- Middle section of a toy spider's leg; it joins the knee to the claw and shows as a coloured band.
- Positions: x outward along the leg, z up from the floor.
- Knee: a socket open below and outward, 7.3 mm wide at z 57 and 6.5 mm at z 64. Its inner end is at x 46.55, its roof at z 65, and its cheeks end at about x 53.3.
- Claw: its end face is at x 74.35. Behind it is a slot, open below, 4 mm wide at x 76, z 58; it narrows outward by 2.3° a side, to 3.8 mm at x 79. The slot's roof is at z 58.45 as far as x 76.1, then rises to z 62.6.
- Both neighbours are lowered on from above.
- Worst loads: 7 N in any direction across the claw's tip at x 113, z 16, and 70 N pulling outward.
- 800,000 a year; indoor use, handled by children.

The joint to the claw decides this part. The shin ends in a solid tenon 3.9 mm wide that reaches x 79 and tapers with the claw's slot. Beyond x 76.3 its top steps up from z 58.4 to 60.6, behind the lip of the claw's roof. An outward pull is then held by the step as well as by cement: 70 N on about 8 mm² is 8 MPa. A sideways push of 7 N at the tip bends the tenon's neck to 7 × 38 mm / 24 mm³ = 11 MPa. The tip is also 37 mm below the neck's middle, so the push twists the neck to 7 × 37 mm / 37 mm³ = 7 MPa. Together that is √(11² + 3 × 7²) = 16 MPa, where ABS yields at about 40.

At the other end the 7.2 mm wide body fits the knee's socket with 0.05 mm a side at its widest, z 57, and nearly as closely above, and relies on cement. Below z 57 its sides draw in and the gap grows to about 0.5 mm, so only the upper part of the joint is counted: 70 N on about 80 mm² is 0.9 MPa. A push of 7 N at the tip in the leg's own plane loads the cement more, as it acts 77 mm from the joint's middle: 7 × 77 mm / 130 mm³ = 4 MPa. Solvent cement on ABS should bear that if it wets both flanks; push the first glued legs at the tip to prove it.

ABS is moulded in its own colour, so the band needs no paint. Between the joints the section is a channel open below, 3.6 mm wide near its roof, with side walls of about 1.2 to 1.8 mm. Being open, it resists twist less well than the neck, and it twists about a line near z 71, 55 mm above the tip. The sideways push of 7 N gives it up to 7 × 55 mm × 1.8 mm / 50 mm⁴ = 14 MPa of shear; with 3 MPa of bending that is √(3² + 3 × 14²) = 24 MPa, more than in the neck but still below yield. The back is crowned and slopes down toward the claw. It has a 2 mm round hole at x 56.

CAD program (CadQuery, mm):

```python
"""Shin."""

import math
import cadquery as cq

FINE = 0.7  # degrees, draft of the channel and the tenon
CEMENT = 0.05  # bond line
SIDES = (1, -1)  # left, right
KNEE_CREASE = ((30.6, 54.2), (53.3, 58))
SHIN_ROWS = (((46.6, 44.2), (46.6, 64.9), 3.6), ((53.5, 45.8), (53.5, 65), 3.6), ((60.5, 47), (60.5, 64.3), 3.6), ((67.5, 47.5), (67.5, 62.5), 3.6), ((74.3, 47.3), (74.3, 60), 3.6))
SHIN_CREASE = 0.6
SHIN_CORE = [[(47.9, 0)], [(73.2, 0)], [(72.6, 58.6), (66, 61), (59, 62.6), (48.4, 63)]]
SHIN_MARK_X, SHIN_MARK_D = 56, 2
TENON = [[(73.4, 49)], [(79, 48)], [(79, 60.6)], [(76.3, 60.6)], [(76.2, 58.4)], [(73.4, 58.4)]]
LEG_CORE_W = 4  # at the knee's height; the legs are channels, open below


def rise(angle):
    return math.tan(math.radians(angle))


def closed(runs):
    """A closed wire. An outline is a list of runs: a corner, or the points of a curve."""
    edges = []
    for run, following in zip(runs, runs[1:] + runs[:1]):
        if len(run) > 1:
            edges.append(cq.Edge.makeSpline(run))
        edges.append(cq.Edge.makeLine(run[-1], following[0]))
    return cq.Wire.assembleEdges(edges)


def limb_section(low, high, half, ridge):
    """A leg's section: widest at its ridge, with a crowned back and round shoulders."""
    low, high = cq.Vector(low[0], 0, low[1]), cq.Vector(high[0], 0, high[1])
    up = (high - low).normalized()
    wide, narrow = cq.Vector(0, half, 0), cq.Vector(0, 0.88 * half, 0)
    middle, shoulder = low + (high - low) * ridge, high - up * (0.26 * half)
    points = [shoulder + narrow, middle + wide, low + narrow, low - narrow, middle - wide, shoulder - narrow]
    edges = [cq.Edge.makeLine(a, b) for a, b in zip(points, points[1:])]
    edges.append(cq.Edge.makeThreePointArc(points[-1], high, points[0]))
    section = cq.Wire.assembleEdges(edges)
    shoulders = sorted(section.Vertices(), key=lambda v: (v.Center() - low).dot(up))[-2:]
    return section.fillet2D(0.3 * half, shoulders)


def limb(rows, ridge):
    return cq.Solid.makeLoft([limb_section(*row, ridge) for row in rows])


def channel(runs, width, at, taper=0):
    """The room inside a limb: so wide at one point (x, z), wider downward by its draft and narrower outward by its taper."""
    half = lambda x, z: width / 2 + (at[1] - z) * rise(FINE) - (x - at[0]) * rise(taper)
    return cq.Solid.makeLoft([closed([[cq.Vector(x, side * half(x, z), z) for x, z in run] for run in runs]) for side in SIDES], True)


mark = (
    cq.Workplane("XY", origin=(SHIN_MARK_X, 0, SHIN_ROWS[1][1][1]))
    .circle(SHIN_MARK_D / 2)
    .extrude(3, both=True)
)

result = (
    cq.Workplane(obj=limb(SHIN_ROWS, SHIN_CREASE))
    .cut(cq.Workplane(obj=channel(SHIN_CORE, LEG_CORE_W - 0.4, KNEE_CREASE[1])))
    .union(cq.Workplane(obj=channel(TENON, LEG_CORE_W - 2 * CEMENT, TENON[4][0], 2.3)))
    .cut(mark)
)
```
